Fixed body of a flat linear stage, 400 a year, room air. Origin mid-stage on the mounting plate; x along travel, z up, mm.

- Lapped plate: M4 cap screws (±37.5, ±25), 6.2 grip, inserted from above.
- Two rails 100×8.3×8: undersides z 17.3, backs y ±36.2, M4 (±12.5/±37.5, ±32.7); +y rail pressed inward, 200 N.
- Coil board 46×54.8, its 63×41.5 coil block central: underside with film z 4.5, wired beneath at y -24, M2 (±17.5, ±24.2).
- Two 1.9 end covers, tops z 10.6: M2 (-32.3, 18.7), (-37.5, 7), (-47, -19.5) and opposites.
- Buffers 5×8: backs (±32, ±26.75), undersides z 7; 250 N a pair.
- Encoder head 30×11×8 at (-4, -44.5), top z 24.8; carrier from below, M3 (-24.5, -44.5), (16.5, -42.2).
- 4 mm cables leave +x at y -40.2, -49.4; clamp M2 (39.5/45.5, -44.8), lid M2 (-34/30, -44.8).
- M5 earth, +x end.
- Transport lock: M4 (±7.5/±42.5, -54.5, 12).
- Lowest moving points: z 26.4 over the rails, 17.3 between them, 11.5 within y ±23, 8 at the stop paddles (x ±20, y ±23 to ±29).

The rails need stiff, true seats, so I mill a tray from 7075-T6, lap it and anodise it, with the M5 earth's spot face and thread masked, because the oxide insulates. Both rail seats and the -y shoulder are cut in one set-up. That shoulder is the fixed reference. The +y side has a 0.8 mm gap behind its rail and a 3.5 mm wall tapped M3 for the preload; 4.8 mm screw holes let the rail shift 0.4 mm each way.

The preload tries to open the tray, so beyond the coils the floor stays 8.2 mm thick. Four 12 × 8 mm feet stand 0.5 mm proud, so only they need lapping to the plate.

An M4 head at y = 25 reaches 28.5, but the rail's face stands at 27.9. Each mounting hole is therefore slotted 1.5 mm inward: the screw drops in clear of the rail and slides out.

Troughs clear the stop paddles and back the buffers. Behind each buffer the mounting counterbore leaves a wall 1.6 mm thick at its thinnest. At 125 N a buffer, even as a free cantilever 5.5 mm wide and loaded 5.3 mm up, it sees about 280 MPa; 7075-T6 yields near 500. The encoder bay, cable lanes and lid seat open downward, so they can be reached without touching the rails.

CAD program (CadQuery, mm):

```python
"""Base."""

from math import copysign, radians, sqrt, tan
import cadquery as cq

HEIGHT = 32
FAR_Y, NEAR_Y = 40.5, -54.5
CORNER_R = 1.5
OPEN = 62  # channels and steps run out this far from the middle
POCKET_R, SLOT_W, SLOT_R = 3.5, 5.5, 2.5
SHEET = 1.9
M4_CLEAR = 4.5
PITCH = {2: 0.4, 3: 0.5, 4: 0.7, 5: 0.8}  # ISO metric coarse
SIDES = (1, -1)


def four(x, y):
    return [(x, y), (-x, y), (-x, -y), (x, -y)]


RAIL_H = 8
PAIR_W = 18
RAIL_XS = [25 * (i - 1.5) for i in range(4)]
RAIL_HOLE = 3.5
ROLLER_Y, ROLLER_Z = 27.2, 21.3
OUTER_BACK = ROLLER_Y + PAIR_W / 2
SEAT_Z, RAIL_TOP = ROLLER_Z - RAIL_H / 2, ROLLER_Z + RAIL_H / 2
OUTER_SCREWS = [(x, s * (OUTER_BACK - RAIL_HOLE)) for s in SIDES for x in RAIL_XS]
BASE_L, BASE_BOW, BASE_BOTTOM, BASE_TOP = 105, 380, 0.5, 24.8
LIP_Y = -39  # outer edge of the raised reference shoulder
PRELOAD_GAP = 0.8
OUTER_HEAD_Z = 5.5
OUTER_CLEAR, OUTER_BORE = 4.8, 7.8  # the far rail can be set 0.4 each way
SEAT_EDGE, LEDGE_Z = 29.5, 15
FLOOR_Y, FLOOR_Z, FLARE_X, FLARE_ANGLE = 23, 10, 40, 33
MOUNTS, MOUNT_BORE, MOUNT_GRIP = four(75 / 2, 50 / 2), 8, 6.2  # M4 on 75 x 50
MOUNT_SLOT = 1.5  # slotted inward: a screw goes down upright past the fixed rail, then slides out to its place
MOUNT_SLOTS = four(MOUNTS[0][0], MOUNTS[0][1] - MOUNT_SLOT / 2)
FOOT = (12, 8)
SIDE_HOLE_XS, SIDE_HOLE_Z, SIDE_THREAD = (-42.5, -7.5, 7.5, 42.5), 12, 6
EARTH_X, EARTH_Y, EARTH_Z, EARTH_BORE, EARTH_THREAD = 49, -43, 18, 10.5, 10  # the washer lifts the earth lug clear of the spot face
M2_THREAD = 5
TROUGH_END, TROUGH_Y, TROUGH_Z = 32, SEAT_EDGE - SLOT_W / 2, 7
POLE = 12
COIL_XS = [i * POLE * 5 / 3 for i in (-1, 0, 1)]
COIL_L = 38
COIL_W = 19.5
MOTOR_FLOOR = 4.5
BOARD_L, BOARD_W, BOARD_PLAY, BOARD_SCREWS = 46, 54.8, 0.6, four(17.5, 24.2)
FRAME_PLAY = 0.15
FRAME_WALL = 1.6
TERMINAL_Y = -24
COVER_END = 50
COVER_PLAY = 0.5
COVER_HOLES = [(-32.3, 18.7), (-37.5, 7), (-47, -19.5)]
COVER_SCREWS = [(s * x, s * y) for s in SIDES for x, y in COVER_HOLES]
COVER_TOP = 10.6
COVER_Z = COVER_TOP - SHEET
READHEAD = (30, 11, 8)
READHEAD_X, READHEAD_Y, READHEAD_Z, READHEAD_PLAY = -4, LIP_Y - READHEAD[1] / 2, BASE_TOP - READHEAD[2], 0.1
CARRIER, CARRIER_HOLES, CARRIER_THREAD = (49, 10.6), [(-20.5, 0), (20.5, 2.3)], 5
CARRIER_SCREWS = [(READHEAD_X + x, READHEAD_Y + y) for x, y in CARRIER_HOLES]
BAY_Y, LID_Z, LID_LEDGE, LID_PLAY, LID_XS = -44.8, 2.5, 0.7, 0.35, (-34, 30)
DUCT_W, DUCT_TOP, TERMINAL_WINDOW = 14, 5.5, (27, 6)
CLAMP_X, CLAMP_Z, CLAMP_SIZE, CLAMP_HOLE_XS = 42.5, 4.8, (12, 14), (-3, 3)  # seats on the rib between the lanes
CLAMP_XS = [CLAMP_X + x for x in CLAMP_HOLE_XS]
GROMMET_D = 5
GROMMET_X = 38
SQUEEZE = 0.8
LANE_TOP = CLAMP_Z + GROMMET_D - SQUEEZE
MOTOR_CABLE_Y, ENCODER_CABLE_Y = CABLE_YS = [BAY_Y + s * 4.6 for s in SIDES]
DROP_X = 28  # the encoder's cable sweeps down at a radius of four diameters


def patch(x0, x1, y0, y1, radius=0):
    """A block HEIGHT tall, standing on z = 0 like all the plans below."""
    block = (
        cq.Workplane("XY", origin=((x0 + x1) / 2, (y0 + y1) / 2, 0))
        .rect(abs(x1 - x0), abs(y1 - y0))
        .extrude(HEIGHT)
    )
    return block.edges("|Z").fillet(radius) if radius else block


def lane(y0, y1):
    """A strip that runs out at both ends."""
    return patch(-OPEN, OPEN, y0, y1)


def bowed_block(length, bow, height):
    near_x, far_x = [length / 2 - bow + sqrt(bow**2 - y**2) for y in (NEAR_Y, FAR_Y)]
    return (
        cq.Workplane("XY")
        .moveTo(-near_x, NEAR_Y)
        .lineTo(near_x, NEAR_Y)
        .threePointArc((length / 2, 0), (far_x, FAR_Y))
        .lineTo(-far_x, FAR_Y)
        .threePointArc((-length / 2, 0), (-near_x, NEAR_Y))
        .close()
        .extrude(height)
        .edges("|Z")
        .fillet(CORNER_R)
    )


def floor_plan(end=OPEN):
    """The floor between the ledges, flaring toward both ends."""
    mouth = FLOOR_Y + (end - FLARE_X) * tan(radians(FLARE_ANGLE))
    half = [(FLARE_X, -FLOOR_Y), (end, -mouth), (end, mouth), (FLARE_X, FLOOR_Y)]
    return (
        cq.Workplane("XY")
        .polyline([(s * x, s * y) for s in SIDES for x, y in half])
        .close()
        .extrude(HEIGHT)
        .edges("|Z")
        .filter(lambda e: abs(e.Center().x) > FLARE_X + 1)
        .fillet(POCKET_R)
    )


def coil_plan(grow):
    """The three coils together, grown all round."""
    x, y = COIL_XS[-1] + grow + COIL_W / 2, COIL_L / 2 + grow
    return patch(-x, x, -y, y, COIL_W / 2 + grow)


def board_plan(grow=0):
    x, y = BOARD_L / 2 + grow, BOARD_W / 2 + grow
    return (
        patch(-x, x, -y, y, 3 + grow)
        .union(coil_plan(FRAME_PLAY + FRAME_WALL + grow))
        .edges("|Z")
        .filter(lambda e: COIL_L / 2 < abs(e.Center().y) < FLOOR_Y)
        .fillet(1.5)
    )


def slot(x0, x1, y):
    return patch(x0, x1, y - SLOT_W / 2, y + SLOT_W / 2, SLOT_R)


def terminal_window(grow=0):
    x, y = [size / 2 + grow for size in TERMINAL_WINDOW]
    return patch(-x, x, TERMINAL_Y - y, TERMINAL_Y + y, SLOT_R + grow)


def duct_plan(grow=0):
    """From the motor cable's lane to the board's terminals."""
    duct = patch(-DUCT_W / 2 - grow, DUCT_W / 2 + grow, BAY_Y, TERMINAL_Y, SLOT_R)
    return duct.union(terminal_window(grow))


def lid_plan():
    y0, y1 = ENCODER_CABLE_Y - SLOT_W / 2 - LID_LEDGE, MOTOR_CABLE_Y + SLOT_W / 2
    return patch(LID_XS[0] - 4.5, OPEN, y0, y1, POCKET_R).union(duct_plan(LID_LEDGE))


def mounts_plan(width):
    return cq.Workplane("XY").pushPoints(MOUNT_SLOTS).slot2D(MOUNT_SLOT + width, width, 90).extrude(HEIGHT)


def base_steps():
    """Outline and floor of each cut in the top of the base. The floor stays 8 thick beyond the motor, to hold the guides' preload."""
    reach, wall = READHEAD[0] / 2 + 2, LIP_Y - READHEAD[1] - READHEAD_PLAY
    window = patch(READHEAD_X - reach, READHEAD_X + reach, wall, LIP_Y, SLOT_R).union(slot(0, DROP_X, wall + SLOT_W / 2))
    return {"far wall": (lane(SEAT_EDGE, OPEN), BASE_TOP),
            "encoder deck": (lane(-OPEN, LIP_Y), BASE_TOP),
            "rail seats": (lane(-OUTER_BACK, OUTER_BACK + PRELOAD_GAP), SEAT_Z),
            "ledges": (lane(-SEAT_EDGE, SEAT_EDGE), LEDGE_Z),
            "floor": (floor_plan(), FLOOR_Z),
            "cover seats": (floor_plan(COVER_END + COVER_PLAY), COVER_Z),
            "motor pocket": (board_plan(BOARD_PLAY), MOTOR_FLOOR),
            "mounting counterbores": (mounts_plan(MOUNT_BORE), MOUNT_GRIP),
            "troughs": (slot(-TROUGH_END, TROUGH_END, TROUGH_Y).union(slot(-TROUGH_END, TROUGH_END, -TROUGH_Y)), TROUGH_Z),
            "readhead window": (window, READHEAD_Z - SHEET)}


def bay_steps():
    """Outline and ceiling of each cut in the underside of the base."""
    x, y = CARRIER[0] / 2 + 1.5, READHEAD[1] / 2 + 0.3
    return {"lid seat": (lid_plan(), LID_Z),
            "readhead bay": (patch(READHEAD_X - x, READHEAD_X + x, READHEAD_Y - y, READHEAD_Y + y, POCKET_R), READHEAD_Z),
            "encoder cable drop": (slot(READHEAD_X + READHEAD[0] / 2, GROMMET_X - 1, ENCODER_CABLE_Y), READHEAD_Z),
            "cable lanes": (slot(DROP_X, OPEN, ENCODER_CABLE_Y).union(slot(0, OPEN, MOTOR_CABLE_Y)), LANE_TOP),
            "clamp seat": (patch(CLAMP_X - CLAMP_SIZE[0] / 2 - LID_PLAY, OPEN, *CABLE_YS, SLOT_R), CLAMP_Z),
            "duct": (duct_plan(), DUCT_TOP),
            "mounting slots": (mounts_plan(M4_CLEAR), MOUNT_GRIP + 0.5)}


def places(plane, origin, points):
    return cq.Workplane(plane, origin=origin).pushPoints(points)


def bore(spots, d, depth):
    """Drills along the workplane's normal, or against it if depth is negative."""
    return spots.circle(d / 2).extrude(depth)


def tapped(spots, size, depth):
    """A blind ISO metric thread, drilled three pitches deeper."""
    drill = depth + copysign(3 * PITCH[size], depth)
    return bore(spots, size, depth).union(bore(spots, size - PITCH[size], drill))


base = bowed_block(BASE_L, BASE_BOW, RAIL_TOP - BASE_BOTTOM).translate((0, 0, BASE_BOTTOM))
feet = cq.Workplane("XY").pushPoints(MOUNT_SLOTS).rect(*FOOT).extrude(BASE_BOTTOM).edges("|Z").fillet(1)
base = base.union(feet)
for plan, floor in base_steps().values():
    base = base.cut(plan.translate((0, 0, floor)))
for plan, ceiling in bay_steps().values():
    base = base.cut(plan.translate((0, 0, ceiling - HEIGHT)))

# From above
base = base.cut(tapped(places("XY", (0, 0, COVER_Z), COVER_SCREWS), 2, -M2_THREAD))
base = base.cut(bore(places("XY", (0, 0, MOTOR_FLOOR), BOARD_SCREWS), 2, -MOTOR_FLOOR))

# From below
outer = places("XY", (0, 0, 0), OUTER_SCREWS)
base = base.cut(bore(outer, OUTER_BORE, OUTER_HEAD_Z)).cut(bore(outer, OUTER_CLEAR, SEAT_Z))
base = base.cut(tapped(places("XY", (0, 0, LID_Z), [(x, BAY_Y) for x in LID_XS]), 2, M2_THREAD))
base = base.cut(tapped(places("XY", (0, 0, CLAMP_Z), [(x, BAY_Y) for x in CLAMP_XS]), 2, M2_THREAD))
base = base.cut(tapped(places("XY", (0, 0, READHEAD_Z), CARRIER_SCREWS), 3, CARRIER_THREAD))

# Sides and cable end
base = base.cut(tapped(places("XZ", (0, NEAR_Y, 0), [(x, SIDE_HOLE_Z) for x in SIDE_HOLE_XS]), 4, -SIDE_THREAD))
base = base.cut(bore(places("XZ", (0, FAR_Y, 0), [(x, ROLLER_Z) for x in RAIL_XS]), 3, FAR_Y - OUTER_BACK))  # preload screws
earth = places("YZ", (EARTH_X, 0, 0), [(EARTH_Y, EARTH_Z)])
base = base.cut(bore(earth, EARTH_BORE, OPEN - EARTH_X)).cut(tapped(earth, 5, -EARTH_THREAD))

result = base
```
